A cylinder drives a wire-cutting blade down by 10 mm with up to 1170 N, and this part joins the two. The rod is 16 mm thick and ends in a male thread M12 × 1.25, 22 mm long, with a lock nut 6 mm high; the blade's height must be adjustable by 2 mm up and down by turning the rod. From the rod's axis and shoulder, the blade's arm has its back 20 mm in front and its top edge 4 mm below; it is 6 mm thick, 10 mm high, and reaches from 30 mm left to 23 mm right, with holes for M4 screws 20 mm left and 16 mm right, 5 mm under its top. A fixed leg stands 34 mm to the left. Two per machine make 240 a year.

The cutting force shouldn't pass through two M4 screws. So the yoke has a lip, 4 high and 6 proud, that lies on the blade's top edge and pushes it. The screws only hold the blade against the front face and lift it back. If just the 12 above the knife carried all 1170 N, the lip's root would see 1170 × 3 / 32 = 110 MPa, which C45 bears.

The rod's thread sets the thickness. 22 of thread must hold the yoke, 2 of setting and a 6 nut, which leaves 14. To let the yoke also rise by 2, its top has a recess of 17 across and 2 deep, into which the rod's shoulder can enter. The M12 × 1.25 thread still has 12 of length.

The body is 53 wide like the blade's arm, and clears the leg by 4. It is milled from a block and blackened. Two M4 threads, 10 deep, enter the front face on either side of the rod's hole.

The part in OpenSCAD (millimetres):

```openscad
// Blade yoke. It is screwed onto the cylinder's rod, z = 0 on top. Its lip pushes the blade.

$fn = 96;

eps = 0.01;
PITCH = 0.7;      // M4
TAP_DRILL = 3.3;  // M4
GRIP_X = 18;
GRIP_Y = 165;
YOKE_T = 14;
ROD_END_M = 12;
// turning the rod sets the blade so far up or down, and a nut locks it
YOKE_SETTING = 2;
YOKE_RECESS = 17;
JAW_Y = 139;
BLADE_T = 6;
BLADE_XS = [29, 41];
BLADE_SCREW_XS = [-2, 34];
BLADE_ARM_H = 10;
YOKE_LIP = YOKE_T - BLADE_ARM_H;

xs = [-12 - GRIP_X, BLADE_XS[1] - GRIP_X];
front = JAW_Y + BLADE_T - GRIP_Y;

module block(xs, ys, zs) {
    translate([xs[0], ys[0], zs[0]])
        cube([xs[1] - xs[0], ys[1] - ys[0], zs[1] - zs[0]]);
}

// Cutter along +z, which opens the face at z = 0.
module drill(diameter, depth) {
    translate([0, 0, -eps])
        cylinder(d = diameter, h = depth + eps);
}

// Blind thread, whose core hole runs on for three pitches.
module tap(size, depth) {
    drill(TAP_DRILL, depth + 3 * PITCH);
    drill(size, depth);
}

module bore(diameter, z0, z1) {
    translate([0, 0, z0])
        drill(diameter, z1 - z0 + eps);
}

difference() {
    union() {
        block(xs, [front, 13], [-YOKE_T, 0]);
        block(xs, [front - BLADE_T, 13], [-YOKE_LIP, 0]);
    }
    bore(ROD_END_M, -YOKE_T, 0);
    translate([0, 0, -YOKE_SETTING])
        cylinder(d = YOKE_RECESS, h = YOKE_SETTING + eps);
    for (x = BLADE_SCREW_XS)
        translate([x - GRIP_X, front, BLADE_ARM_H / 2 - YOKE_T])
            rotate([-90, 0, 0])
                tap(4, 10);
}
```
